Outer half of a desk robot's right hand. It completes the arm's shape in a second colour and hides the screw that holds the arm.

Positions are ahead of the shoulder axis, and above or below it:

- Seam with the arm, distance from the robot's middle: 31.3 mm at -7, 34.2 at 8, 37.7 at 23, 36.6 at 36.
- Arm's edge there: heights -7.5 to 6.9 at 8, and -6.6 to 9.6 at 23; closed at -7 and 36.
- Arm wall 1.7 thick.
- Two holes in the arm, 2.0 wide and 3.2 deep, parallel to the shoulder axis, at (9, 0) and (27, 3). Their mouths stand 0.6 outside the seam.
- Two arm ribs reach 1.7 past the seam, at heights ±2.4 to ±3.7, from -1 to 20. Near -1 they reach less, cut back to 1.95 under the arm's skin.
- It stays on through waving at 400°/s, yet a repairer can take it off with a thin blade and refit it.
- 60,000 a year; seen from close up.

The second colour comes from moulding the cover as its own piece, in ABS, which needs no paint. It carries the arm's oval on to the outside, with the same 1.7 mm wall, so the edges meet flush along the curved seam. The mould parts on that seam.

Two pegs hold it, 2.8 mm long, each with four crush ribs that measure 2.2 mm across in the 2.0 mm holes. The ribs are crushed as the cover goes on, and hold it by friction. The pegs' cores are 1.8 mm thick. If they filled the holes, the crushed plastic would have nowhere to go, and the pegs could jam or split the arm's bosses. A bevel on the ribs' ends leads them in. The pegs stand on thicker roots that reach to the outer wall. If these were solid, 2.8 mm thick on a 1.7 mm wall, the outside would show a sink mark over each. So each root is a cross of two webs, 2.8 mm wide, in line with the crush ribs. At the wall the webs are 0.8 mm thick, about half as thick as the wall, and 1.1 mm where they cross, about two thirds. The hollows between the webs run on to the peg's tip, because a fully round 1.8 mm core would overhang them by 0.4 mm and catch in the mould. The cover's own hollow leaves room for the arm's two ribs.

For the repairer there is a notch in the lower edge, 4 mm long and 0.8 deep, 16 mm ahead of the axis. A blade fits there, and it can't be seen from above.

CAD program (CadQuery, mm):

```python
"""Right hand cover. x is measured from the robot's middle, y and z from the shoulder axis; the right side is -x, ahead is -y and up is +z."""

import math
import cadquery as cq

DRAFT = 1
LEAD_IN = 0.3
PRESS_D, PRESS_L, CRUSH, CRUSH_W = 2, 2.8, 0.2, 0.4  # pegs that hold by four crush ribs
PRESS_CORE = 1.8  # leaves the crushed plastic room in the hole
PEG_WEB = 0.6  # thickness at the peg's tip; the draft brings it to 0.8 at the outer wall
ARM_WALL = 1.7
ARM = ((-7, 31.3, 0, 0, 0), (-4, 31.6, 2.9, 0, 5.1), (1, 32.4, 3.9, 0, 6.7), (8, 34.2, 4.6, -0.3, 7.2), (16, 36.4, 5.1, -0.1, 7.5),
       (23, 37.7, 5.5, 1.5, 8.1), (29, 37.9, 5.5, 3.9, 7.5), (33.5, 37.3, 4.1, 5.3, 5.2), (36, 36.6, 0, 5.9, 0))
ARM_PEGS = [(9, 0), (27, 3)]
PRY_NOTCH, PRY_AT = (4, 0.8), 16  # under the cover's rim


def tan(degrees):
    return math.tan(math.radians(degrees))


def pin(start, way, d, length, draft):
    """A round boss, d across at its start, widening by the draft."""
    return cq.Workplane(obj=cq.Solid.makeCone(d / 2, d / 2 + length * tan(draft), length, start, cq.Vector(*way)))


def press_peg(tip):
    """A peg with four crush ribs, for a hole of PRESS_D. One lead-in bevels the core and the ribs."""
    return (
        cq.Workplane(tip).circle(PRESS_CORE / 2).extrude(PRESS_L)
        .union(cq.Workplane(tip).rect(PRESS_D + CRUSH, CRUSH_W).extrude(PRESS_L))
        .union(cq.Workplane(tip).rect(CRUSH_W, PRESS_D + CRUSH).extrude(PRESS_L))
        .intersect(pin(tip.origin, (1, 0, 0), PRESS_CORE - 2 * LEAD_IN, PRESS_L, 45))
    )


def arm_stations(depth, count=25):
    """Even stations of the arm, depth under its skin, close together at its round ends."""
    first, last = ARM[0][0], ARM[-1][0]
    turns = [math.acos(1 - 2 * (row[0] - first) / (last - first)) for row in ARM]
    guides = [cq.Edge.makeSpline([cq.Vector(t, row[i], row[i + 1]) for t, row in zip(turns, ARM)], parameters=turns) for i in (1, 3)]
    rows = []
    for k in range(count):
        t = math.radians(6 + 168 * k / (count - 1))
        wide, high = (g.positionAt(t, mode="parameter") for g in guides)
        ahead = first + depth + (last - first - 2 * depth) * (1 - math.cos(t)) / 2
        rows.append((ahead, wide.y, wide.z - depth * math.sin(t), high.y, high.z - depth * math.sin(t)))
    return rows


def arm_body(depth):
    return cq.Workplane(obj=cq.Solid.makeLoft([arm_ring(*row) for row in arm_stations(depth)]))


def arm_ring(s, x, hx, z, hz):
    points = [cq.Vector(x + hx * math.cos(math.pi * k / 8), -s, z + hz * math.sin(math.pi * k / 8)) for k in range(16)]
    return cq.Wire.assembleEdges([cq.Edge.makeSpline(points, periodic=True, parameters=list(range(17)))])


def arm_inner_side():
    """All that lies on the body's side of the seam between an arm and its cover."""
    line = [(x, -s) for s, x, *_ in arm_stations(0)[2:-2:2]]
    a, b = (ARM[0][1], -ARM[0][0] + 1), (ARM[-1][1], -ARM[-1][0] - 1)
    return (
        cq.Workplane("XY", origin=(0, 0, -40))
        .spline([a, *line, b])
        .lineTo(b[0], -80)
        .lineTo(-20, -80)
        .lineTo(-20, 50)
        .lineTo(a[0], 50)
        .close()
        .extrude(80)
    )


def arm_pegs():
    """Where the cover's pegs meet the arm's bosses."""
    return [cq.Vector(min(arm_stations(0), key=lambda row: abs(row[0] - s))[1] + 0.6, -s, z) for s, z in ARM_PEGS]


def pry_notch():
    slot = cq.Workplane("XY", origin=(0, -PRY_AT, -12)).box(50, PRY_NOTCH[0], 12, centered=(False, True, False))
    return arm_inner_side().translate((PRY_NOTCH[1], 0, 0)).intersect(slot)


def cover_peg(p):
    """A press peg and its root. Four hollows, open toward the arm, leave two crossed webs in line with the crush ribs."""
    tip = cq.Plane(origin=p - cq.Vector(PRESS_L, 0, 0), xDir=(0, 1, 0), normal=(1, 0, 0))
    side = 2 * PRESS_D - PEG_WEB / 2
    hollows = cq.Workplane(tip).rarray(side + PEG_WEB, side + PEG_WEB, 2, 2).rect(side, side).extrude(PRESS_L + 8, taper=DRAFT)
    root = pin(p, (1, 0, 0), PRESS_D + 0.8, 8, DRAFT).intersect(arm_body(ARM_WALL / 2))
    return root.union(press_peg(tip)).cut(hollows)


def make_left_hand_cover():
    cover = arm_body(0).cut(arm_body(ARM_WALL)).cut(arm_inner_side()).cut(pry_notch())
    for p in arm_pegs():
        cover = cover.union(cover_peg(p))
    return cover


result = make_left_hand_cover().mirror("YZ")
```
